Background: a toy reads a printed code along the lower edge of a picture card. This part holds the card's edge in front of the sensors. Datum: middle of the card's lower edge when seated; x across, y to the rear, z up.

- Card: 54 mm wide, 0.5 mm thick, corners rounded 3 mm. It drops from a chute that ends at z 8.5 with an opening of 55.2 x 1.3 mm.
- Sensor board: 1.6 mm thick, middle at y -3.9. It is 62 mm wide above z 0 and 57 mm below, and 8.3 mm high above that step. It slides in from above, without screws; two ribs of the head, at x ±11, end at z 8.5 and keep it down.
- Nine reflective sensors, 5.5 mm apart, stand 1.5 mm off the board toward the card at z 4.5. Light must not stray between neighbours.
- Two bosses of the head end at (±24, 7), z 0, for 2.2 mm screws from below.
- Yearly need: 100,000.

Reading depends on the distance from sensor to card, so one piece locates both. The card stands in a trough 55 mm long and 1.3 mm wide at its floor, which stops it at z 0. The board drops into slots 1.8 mm wide at its ends and rests on its shoulders. That puts the sensors' faces about 1.4 mm from the card when both stand in the middle. At the sensors' height the card has 0.44 mm of play each way in the trough, and the board 0.14 mm in its slots. The distance so runs from 0.8 to 1.9 mm, and the sensors must tell dark from light over all of it.

The front wall has nine windows, each 4 mm wide. At 5.5 mm pitch they leave bars of 1.5 mm between neighbouring sensors. The plastic is black ABS, so the bars absorb stray light.

Trough, windows and slots all open upward, and a plain two-part injection mould forms them without slides. The top ends at z 8.3, just under the chute. The floor is 1.5 mm thick and runs out to the rear in two ears, 7 mm wide, for the screws.

The part in CadQuery (millimetres):

```python
"""Card guide. A trough for the card's coded edge, with a window for each sensor and slots for the reader board"""

import math
import cadquery as cq

draft = 0.5
small_screw = dict(d=2.2, length=6.5, pilot=1.75, clear=2.4, boss=4.6)
card_w = 54
card_y = 18
card_z = 101
chute_z, chute_gap = 109.5, 1.3
sensors = 9
sensor_pitch = 5.5
guide_screws = [(-24, 25), (24, 25)]
board_t = 1.6
reader_y = 14.9
reader_half = 31
reader_waist = 28.5
slope = math.tan(math.radians(draft))

top, half, floor = chute_z - 0.2 - card_z, card_w / 2 + 0.5, 1.5
board_y = reader_y - board_t / 2 - card_y


def slot(x, y, length, width, bottom):
    """A pocket, length by width at its bottom, and growing toward the top."""
    h = top - bottom
    return (
        cq.Workplane("XY", origin=(x, y, bottom))
        .rect(length, width)
        .workplane(offset=h)
        .rect(length + 2 * h * slope, width + 2 * h * slope)
        .loft(ruled=True)
    )


guide = (
    cq.Workplane("XY")
    .rect(2 * half + 3 + 2 * top * slope, chute_gap + 2.4 + 2 * top * slope)
    .extrude(top, taper=draft)
)
for s in (-1, 1):
    guide = guide.union(
        cq.Workplane("XY")
        .center(s * (reader_waist + reader_half + 1.7) / 2, (board_y - 2.2 + 0.5) / 2)
        .rect(reader_half + 1.3 - reader_waist, 2.7 - board_y)
        .extrude(top, taper=draft)
    )
guide = guide.faces("<Z").wires().toPending().extrude(-floor)

for x, y in guide_screws:
    guide = guide.union(
        cq.Workplane("XY")
        .center(x, (y - card_y) / 2 + 1.75)
        .slot2D(y - card_y + 3.5, 7, 90)
        .extrude(-floor)
    )

guide = guide.cut(slot(0, 0, 2 * half, chute_gap, 0))
guide = guide.cut(slot(0, board_y, 2 * (reader_half + 0.1), board_t + 0.2, 0))
for k in range(sensors):
    guide = guide.cut(slot((k - sensors // 2) * sensor_pitch, -1.5, 4, 3, 1))

guide = guide.cut(
    cq.Workplane("XY")
    .pushPoints([(x, y - card_y) for x, y in guide_screws])
    .circle(small_screw["clear"] / 2)
    .extrude(-floor)
)

result = guide
```
